Users lift a shaker's 0.85 kg heated tube holder by its cover. Points are x/y in mm from the holder's centre, heights from its heat sink's top.
- Heat sink: 130 x 112 x 5, with 6.2 mm holes at ±27/±50 by which the cover is centred. Tapping screws, 2.9 x 6.5 with M3 washers, come up through these holes and hold the sink, with the block on it, to the cover.
- M4 thumb screws at ±59/±45 clamp cover and sink to posts below.
- Well block: 92 x 79, top at 34, at 100 °C, in a fault 135 °C. The cover must not touch it, and its top stays open for tubes and wiping.
- Sponge band: 3 x 3, round the block from 31.5 to 34.5. The cover shields it from above and squeezes it by about 30%.
- Terminal board: reaches x -72, between -5 and -6.6.
- Fixed housing: top at -17, with 1 mm curbs round its openings. The holder circles above it at 1 mm radius, and the sink's air must escape between them.
- Wiped with 70% ethanol.
- 2,000 a year; one large tool.

The cover is a tower round the hot block on a wider, skirted flange. Its wall stands about 2 mm from metal at 100 °C, where ABS would soften, so it is moulded in polycarbonate, 3 mm thick.

At the sponge band the tower measures 96.3 mm inside. The gap to the block is (96.3 - 92) / 2 = 2.1 mm, which squeezes the 3 mm band by 29%. A lip 2 mm thick covers the band's outer 1.6 mm on the block's short sides and 1.1 mm on its long ones. Its mouth is 93 x 81 mm, so it clears the block's sides by at least 0.5 mm, and it lies 0.5 mm above the block's top. The band's inner 0.5 to 1 mm therefore stays open to spills.

The flange sits flat on the heat sink, so the thumb screws clamp solid material. Four bosses, about 5.6 mm thick, enter the sink's 6.2 mm holes and centre it. The tapping screws in them carry the holder when it is lifted by its cover, at most 0.85 x 9.81 / 4 = 2.1 N each.

The skirt is 153 x 130 mm at its rim, wide enough to pass the terminal board. It ends at -13, which leaves 4 mm above the housing for the air, and 3 mm above the height of its curbs. Ethanol on the polycarbonate round the screws is to be tested.

The model, in build123d:

```python
"""Cover. The heat sink's top, from which the brief measures heights, is at z = 97 here."""

from functools import cache
from build123d import *

SKIRT, SKIRT_R, SKIRT_Z, FLANGE_Z, SKIRT_DRAFT = (153, 130), 10, 84, 100, 5
TOWER, TOWER_R, TOWER_EDGE_R, TOWER_Z, TOWER_DRAFT, COVER_WALL = (104, 91), 8, 2.5, 133.5, 1.5, 3
MOUTH, LIP_T = (93, 81), 2
POSTS = [(a * 59, b * 45) for a in (-1, 1) for b in (-1, 1)]
KNOB_HOLE = 5
COLUMN = 27
SINK_TOP = FLANGE_Z - COVER_WALL
SINK_T = 5
SINK_Z = SINK_TOP - SINK_T
COVER_SCREWS = [(a * COLUMN, b * 50) for a in (-1, 1) for b in (-1, 1)]
UP = (Align.CENTER, Align.CENTER, Align.MIN)


def at(points, z):
    return Locations([(x, y, z) for x, y in points])


@cache
def cover_form(inset):
    """The block cover's solid form, so far inside its outer face."""
    with BuildPart() as p:
        with BuildSketch(Plane.XY.offset(SKIRT_Z)):
            RectangleRounded(SKIRT[0] - 2 * inset, SKIRT[1] - 2 * inset, SKIRT_R - inset)
        extrude(amount=FLANGE_Z - inset - SKIRT_Z, taper=SKIRT_DRAFT)
        fillet(p.faces().sort_by(Axis.Z)[-1].edges(), 3.5 - inset)
        with BuildSketch(Plane.XY.offset(FLANGE_Z - inset)):
            RectangleRounded(TOWER[0] - 2 * inset, TOWER[1] - 2 * inset, TOWER_R - inset)
        extrude(amount=TOWER_Z - min(inset, LIP_T) - FLANGE_Z + inset, taper=TOWER_DRAFT)
        fillet(p.faces().filter_by(Plane.XY).sort_by(Axis.Z)[1].inner_wires()[0].edges(), 1.5)
        if inset < LIP_T:
            fillet(p.faces().sort_by(Axis.Z)[-1].edges(), TOWER_EDGE_R - inset)
    return p.part


with BuildPart() as p:
    add(cover_form(0))
    add(cover_form(COVER_WALL), mode=Mode.SUBTRACT)
    with BuildSketch(Plane.XY.offset(TOWER_Z)):
        RectangleRounded(*MOUTH, 4.5)
    extrude(amount=-LIP_T, mode=Mode.SUBTRACT)
    with at(POSTS, FLANGE_Z):
        Hole(KNOB_HOLE / 2, COVER_WALL + 1)
    with at(COVER_SCREWS, SINK_Z):  # bosses that locate the heat sink and take its screws
        Cone(2.75, 2.85, SINK_T, align=UP)
        Cone(1.25, 1.18, 6.5, align=UP, mode=Mode.SUBTRACT)

result = p.part
```
